Close the motor end of a robot joint and carry the rear bearing of its motor shaft. Heights count from the housing's seat: the end of a sleeve with a 100 mm H6 bore and a 3 mm wall, and four 6 mm ribs that run out from it on the diagonals, in a recess 137 mm across. The bearing is 42 mm outside and 7 mm wide, stands from -4 to +3 mm, and takes 350 N of thrust either way; it must centre the shaft to about 0.01 mm. Windings end at -4 mm outside 33 mm radius, and a brake turns from +4.5 mm up. Between bearing and brake, a spacer 35 mm across turns with the shaft. With the joint's axis as origin, four M3 posts stand at 62 mm radius on the diagonals, a brake guide needs two M3 threads at (-36.5, ±9), and a heat sink needs two at (45, 7) and (45, 15). A wire tie needs an anchor near the edge at -10°. The yearly need is 12,000.

Centring decides this part. Pilot and bearing bore are both round the axis, so I turn the plate from 6061 aluminium, which also carries heat into the housing.

The pilot is 99.992 mm to h6, which leaves 0.008 to 0.052 mm of play in the housing, and the housing is warmed to join them. The bearing bore is 42.025 mm, room for retaining compound, so the shaft can be held on centre by a gauge while it cures. The pilot's play lets the plate lie up to 0.026 mm off centre, and the bond gap makes up only 0.0125 mm of that. So the posts stay loose until the gauge holds the shaft, and are tightened before the compound sets. A 1 mm lip stops the outer ring, and its 38 mm opening clears the spacer by 1.5 mm all round. Over the bearing's 820 mm² or so of bonded surface, 350 N is only 0.4 MPa.

The rim is 4 mm thick and 136 mm across. Inside the pilot the plate is 6 mm thick, and all four M3 threads lie there. The pilot ends 2 mm above the windings. A short collar with a 2.5 mm wall reaches down round the bearing, well inside them.

The posts pass through 3.4 mm holes, and one more such hole near the edge takes the wire tie.

The model, in FreeCAD:

```python
"""Large rear plate. z = 0 is where the joint's axis meets that of its side port; the housing's seat, from which the brief counts, lies at z = 22.5."""

import FreeCAD as App
import Part
from FreeCAD import Vector

CENTRED = 0.008  # play on the diameter of the seats that centre the motor shaft in its gear; the housing is joined warm
RETAINED = 0.025  # on the diameter of a seat for retaining compound
LEAD = 0.5  # lead-in chamfer
CLEAR = {2.5: 2.9, 3: 3.4, 4: 4.5, 5: 5.5, 6: 6.6, 8: 8.5}

bearing = 42  # outside of the two ball bearings
pin_r = 30  # axis to the brake pin

out = 81.5  # origin to the neighbour's end face
web = 6
flange = 9  # plate of the output flange
post_r = 62  # circle of the cap screws
posts = 4
plate = 136  # rear plate and drive board
brake_angle = 180
motor_plug_y = 11  # the board's motor socket

gear_length = 42
motor_d = 100
stack = 30
coils = 6  # end windings

BEARING_W = 7
HUB_WALL = 3
PLATE_T, PILOT_H, PLATE_LIP = 4, 2, 1
POST_M = 3
BRIDGE_SCREWS, BRIDGE_PITCH = 45, 8  # axis to its two screws, and their spacing
FOOT_X = 6.5
FOOT_Y = 9
FOOT_M = 3
TIE_HOLE, TIE_IN, TIE_ANGLE = 3.4, 3.5, -10  # in the rear plate's edge, for the tie of the wires that leave by the port

# Heights along the axis, from the output up.
gear_face = flange - out
gear_seat = gear_face + gear_length
web_top = gear_seat + web
stator = web_top + coils + 1
stator_top = stator + stack
plate_seat = stator_top + coils + 2 * PILOT_H
deck = plate_seat + PLATE_T
rear_bearing = deck - PLATE_LIP - BEARING_W


def hole(d, x, y, angle=0.0):
    """Drill through the plate, at x and y turned about the axis."""
    place = App.Rotation(Vector(0, 0, 1), angle).multVec(Vector(x, y, rear_bearing - 1))
    return Part.makeCylinder(d / 2, deck - rear_bearing + 2, place)


def make_rear_plate():
    seat, pilot, low = (bearing + RETAINED) / 2, (motor_d - CENTRED) / 2, plate_seat - PILOT_H
    hub = seat + HUB_WALL - 0.5

    # Half section, from (radius, z) corners
    corners = [
        (seat, rear_bearing + LEAD),
        (seat + LEAD, rear_bearing),
        (hub - LEAD, rear_bearing),
        (hub, rear_bearing + LEAD),
        (hub, low),
        (pilot - LEAD, low),
        (pilot, low + LEAD),
        (pilot, plate_seat),
        (plate / 2, plate_seat),
        (plate / 2, deck - LEAD),
        (plate / 2 - LEAD, deck),
        (seat - 2, deck),
        (seat - 2, deck - PLATE_LIP),
        (seat, deck - PLATE_LIP),
    ]
    points = [Vector(r, 0, z) for r, z in corners]
    section = Part.Face(Part.makePolygon(points + points[:1]))
    body = section.revolve(Vector(0, 0, 0), Vector(0, 0, 1), 360)

    holes = [hole(CLEAR[POST_M], post_r, 0, (180 + 360 * k) / posts) for k in range(posts)]
    holes.append(hole(TIE_HOLE, plate / 2 - TIE_IN, 0, TIE_ANGLE))
    for side in (-1, 1):
        holes.append(hole(FOOT_M, pin_r + FOOT_X, side * FOOT_Y, brake_angle))
        # in line with the board's motor socket
        holes.append(hole(FOOT_M, BRIDGE_SCREWS, motor_plug_y + side * BRIDGE_PITCH / 2))
    return body.cut(holes)


result = make_rear_plate()
Part.show(result)
```
